A headed pin couples the middle pole of a circuit breaker to its drive. It is pushed in from the left through a channel, and nothing yet stops it from working back out while the breaker is open. In other positions a slot's wall holds it.

Datum: the pin's axis with the breaker open, and the pole's centre plane.

- The pin's head is 11 across; its end face lies 11 left of the centre plane.
- A steel plate's outer face lies 44.5 left. Its rear edge is 7.9 in front of the axis.
- The plate has two M4 threads, 27.9 and 15.9 in front of the axis and 14 below it, reached from the left.
- Behind the plate the channel is 20 high, centred on the axis, and its floor lies 6.1 behind it.
- A coil spring, 12 outside, lies from 25 to 37 left of the centre plane and swings toward the channel as the breaker closes. Closed, its rear side is 1.9 behind the axis at 8 above it, and 0.2 behind at the axis's own height.
- It must be impossible to fit the part with the pin not fully home.
- Slight axial load, indoor air. 3,000 a year.

The part has to reach round the plate's rear edge and along the channel to the pin, so it is an angle: a leg on the plate's outer face and a tongue behind it. One bend in 2 mm DC01 does it. At 3,000 a year laser cutting and a press brake need no special tool; zinc protects the steel.

The tongue is 16 high in the 20 channel and runs about 2 behind the pin's axis, so its end crosses the whole 11 mm head. It ends 11.4 from the centre plane, 0.4 short of the head. The pin can turn freely but can't leave. If the pin isn't home, its head meets the tongue and the leg won't seat on the plate, so the screws can't be tightened.

A plain tongue would foul the coil spring: its front face lies 1.1 behind the axis, and with the breaker closed the coils reach 1.9 behind at its top edge, 0.8 too far. So the top edge has a notch 8 deep, from 23 to 39 left of the centre plane, which leaves 2 on either side of the spring. The coils clear the tongue by 0.9, and the 8 of height left under the notch is enough for the slight axial load. The laser cuts the notch with the blank.

Round the screws the leg is 24 × 28, with two 4.5 holes for them.

The model, in build123d:

```python
"""Pin keeper.

x = 0 is the pole's centre plane, with left at -x; y runs to the rear and z up.
The pin's axis, with the breaker open, lies at y = 71.9, z = 164.0.
"""

import math
from build123d import *

END_PLAY = 0.2
CUT = Mode.SUBTRACT
SIDES = (-1, 1)


def polar(r, angle, centre=(0, 0)):
    return centre[0] + r * math.cos(math.radians(angle)), centre[1] + r * math.sin(math.radians(angle))


def heading(a, b):
    return math.degrees(math.atan2(b[1] - a[1], b[0] - a[0]))


def wide(size, middle=0):
    return middle - size / 2, middle + size / 2


PLATE = 3  # the steel plate's thickness
MAIN = (50, 190)
MAIN_SWING = 50
CRANK_R = 34
CRANK_T = 4
LINK_T = 8
FORK_IN = LINK_T / 2 + END_PLAY
FORK_OUT = FORK_IN + CRANK_T
CRANK_OPEN = polar(CRANK_R, -MAIN_SWING, MAIN)
MIDDLE_PIN_HEAD = 2.8
KEEPER_T, KEEPER_W, KEEPER_Y, KEEPER_SCREWS = 2, 16, 74, [(44, 150), (56, 150)]
KEEPER_NOTCH_X, KEEPER_NOTCH_DEPTH = (-39, -23), 8  # in the tongue's top edge, for the coil spring when the breaker is closed
MECH_IN = 41.5
MECH_OUT = MECH_IN + PLATE


def closed(arcs):
    """A face from corners given as (start, middle, end) of an arc, or one point, joined by lines."""
    edges = []
    for arc, following in zip(arcs, arcs[1:] + arcs[:1]):
        if len(arc) == 3:
            edges.append(Edge.make_three_point_arc(*arc))
        if math.dist(arc[-1], following[0]) > 1e-6:
            edges.append(Edge.make_line(arc[-1], following[0]))
    face = Face(Wire(edges))
    return face if face.normal_at().Z > 0 else closed([arc[::-1] for arc in arcs[::-1]])


def rounded(*corners):
    """A polygon of (u, v) or (u, v, radius) corners."""
    arcs = []
    for k, corner in enumerate(corners):
        point, r = corner[:2], sum(corner[2:])
        come, go = heading(corners[k - 1], point), heading(point, corners[(k + 1) % len(corners)])
        bend = (go - come + 180) % 360 - 180
        start = polar(-r * math.tan(math.radians(abs(bend) / 2)), come, point)
        inward = come + math.copysign(90, bend)
        arcs.append([polar(-r, inward + bend * f, polar(r, inward, start)) for f in (0, 0.5, 1)] if r else [point])
    return closed(arcs)


def folded(t, r, *points):
    """The section of a sheet t thick whose middle runs through the points, with bends of inside radius r."""
    ways = [heading(a, b) for a, b in zip(points, points[1:])]
    faces = []
    for hand in SIDES:
        line = []
        for point, come, go in zip(points, ways[:1] + ways, ways + ways[-1:]):
            bend = (go - come + 180) % 360 - 180
            line.append((*polar(hand * t / 2 / math.cos(math.radians(bend / 2)), come + bend / 2 + 90, point), (r + t * (hand * bend < 0)) * bool(bend)))
        faces.append(line)
    return rounded(*faces[0], *faces[1][::-1])


def prism(axis, faces, start, end, draft=0, mode=Mode.ADD):
    """Extrudes sections along x (drawn in y, z), y (x, z) or z (x, y); with draft they narrow toward the end."""
    plane = {"x": Plane.YZ.offset(start), "y": Plane.XZ.offset(-start), "z": Plane.XY.offset(start)}[axis]
    length = (start - end) if axis == "y" else (end - start)
    solids = []
    for face in faces if isinstance(faces, list) else [faces]:
        solid = Solid.extrude_taper(face, (0, 0, abs(length)), draft) if draft else Solid.extrude(face, (0, 0, abs(length)))
        solids.append((solid if length > 0 else solid.mirror(Plane.XY)).moved(plane.location))
    add(solids, mode=mode)


def discs(d, *centres):
    return [Face(Wire.make_circle(d / 2, Plane((*centre, 0)))) for centre in centres]


leg, (low, top), (first, _) = -MECH_OUT - KEEPER_T / 2, wide(KEEPER_W, CRANK_OPEN[1]), KEEPER_SCREWS
(notch_left, notch_right), notch_floor = KEEPER_NOTCH_X, top - KEEPER_NOTCH_DEPTH
with BuildPart() as keeper:
    prism("z", folded(KEEPER_T, 1.5, (leg, first[0]), (leg, KEEPER_Y), (-FORK_OUT - MIDDLE_PIN_HEAD - 2 * END_PLAY, KEEPER_Y)), low, top)
    prism("x", rounded((first[0] - 6, first[1] - 6, 2), (first[0] + 18, first[1] - 6, 2), (first[0] + 18, top), (first[0] - 6, top, 2)), *wide(KEEPER_T, leg))
    prism("x", discs(4.5, *KEEPER_SCREWS), *wide(KEEPER_T, leg), mode=CUT)
    prism("y", rounded((notch_left, notch_floor, 1), (notch_right, notch_floor, 1), (notch_right, top + 1), (notch_left, top + 1)), *wide(KEEPER_T, KEEPER_Y), mode=CUT)

result = keeper.part
```
